A 70 g obstacle radar has to be held on a drone's leg, looking 10 degrees above square to the leg; 400 brackets a year.

The bracket seats on two tube clamps. Datum: the middle of that seat, x up the leg, z outward. The clamps' M3 bolts are at x = ±18, y = ±15 mm. The radar's lead passes through the middle, in a grommet for a 12 mm hole.

The radar's case is 48 mm wide, 66 mm high and 14 mm deep, centred at z = 28 mm. It takes two M3 screws in each side, on its mid-plane, 22 mm above and below its centre. Its front flange overhangs the case all round and starts 7 mm ahead of that mid-plane. Rotors shake the leg at 46 to 61 Hz, and it's out in the rain.

The radar is screwed from both sides and the seat is flat, so a U of sheet fits the job: laser-cut, bent twice and anodised. I use 2 mm 5052-H32, which takes a 2 mm inside bend without cracking.

The walls stand 48 mm apart inside, so they lie directly against the case. The bracket itself stays square to the leg, and the 10 degree tilt comes from the screw holes: the upper pair is at z = 24.2 mm and the lower at 31.8. The walls' front edges slope to match and end 5.4 mm ahead of the radar's mid-plane, 1.6 mm short of its flange. Two windows in each wall save weight. The base is 70 mm long, with flat metal under all four clamp bolts and a 12 mm hole for the grommet.

The part in build123d (millimetres):

```python
"""Radar bracket."""

import math
from build123d import *

PLATE = 2  # the sheet's thickness
BEND_R = 2
CLEAR = {3: 3.4, 4: 4.5, 5: 5.5, 6: 6.6}
CABLE_HOLE = 12
CLAMP_H = 15
CLAMP_PITCH = 30
RADAR_X = 43
RADAR_TILT = 10
RADAR_W = 48
RADAR_H = 66
RADAR_PITCH = 44
RADAR_CLAMPS = (-18, 18)
LOW = (Align.CENTER, Align.CENTER, Align.MIN)
UP = (0, 0, 1)


def outline(corners):
    """A closed sketch through corners (x, y) or (x, y, radius)."""
    with BuildSketch() as sketch:
        turn = sum(a[0] * b[1] - a[1] * b[0] for a, b in zip(corners, [*corners[1:], corners[0]]))
        Polygon(*[c[:2] for c in corners[:: 1 if turn > 0 else -1]], align=None)
        for x, y, *radius in corners:
            if radius:
                fillet(sketch.vertices().sort_by_distance((x, y, 0))[0], radius[0])
    return sketch.sketch


def seat(at, way):
    """A place whose z points that way."""
    return Location(Plane(origin=at, z_dir=way))


def bore(at, way, d, depth):
    """Cuts a flat-bottomed hole from the part that is being built."""
    with Locations(seat(at, way)):
        Cylinder(d / 2, depth, align=LOW, mode=Mode.SUBTRACT)


def holes(spots, d):
    """Cuts round holes from the sketch that is being built."""
    with Locations(*spots):
        Circle(d / 2, mode=Mode.SUBTRACT)


def channel(width, height):
    """The section of a sheet that is bent to a U, open toward +y."""
    half, outer = width / 2, BEND_R + PLATE
    return outline([(-half, height), (-half, 0, outer), (half, 0, outer), (half, height), (half - PLATE, height),
                    (half - PLATE, PLATE, BEND_R), (PLATE - half, PLATE, BEND_R), (PLATE - half, height)])


RADAR_AT = Pos(0, 0, RADAR_X - CLAMP_H) * Rot(0, RADAR_TILT, 0)  # on its bracket, whose x runs up the strut and whose z looks out
RADAR_SCREWS = [(RADAR_AT * Pos(x, 0, 0)).position for x in (-RADAR_PITCH / 2, RADAR_PITCH / 2)]
RADAR_CLAMP_SCREWS = [(x, y) for x in RADAR_CLAMPS for y in (-CLAMP_PITCH / 2, CLAMP_PITCH / 2)]

half = RADAR_H / 2 + 2
slope = lambda x, out: (x, RADAR_X - CLAMP_H + out - x * math.tan(math.radians(RADAR_TILT)))
with BuildPart() as bracket:
    extrude(Plane.YZ * channel(RADAR_W + 2 * PLATE, RADAR_X), amount=half, both=True)
    with BuildSketch(Plane.XZ):
        add(outline([(-half, 0), (half, 0), (*slope(half, 5.5), 3), (*slope(-half, 5.5), 3)]))
        for x0, x1 in ((6 - half, -3), (3, half - 6)):
            add(outline([(x0, 9, 1.5), (x1, 9, 1.5), (*slope(x1, -7), 1.5), (*slope(x0, -7), 1.5)]), mode=Mode.SUBTRACT)
        holes([(p.X, p.Z) for p in RADAR_SCREWS], CLEAR[3])
    extrude(amount=RADAR_W, both=True, mode=Mode.INTERSECT)
    for x, y in RADAR_CLAMP_SCREWS:
        bore((x, y, 0), UP, CLEAR[3], PLATE)
    bore((0, 0, 0), UP, CABLE_HOLE, PLATE)

result = bracket.part
```
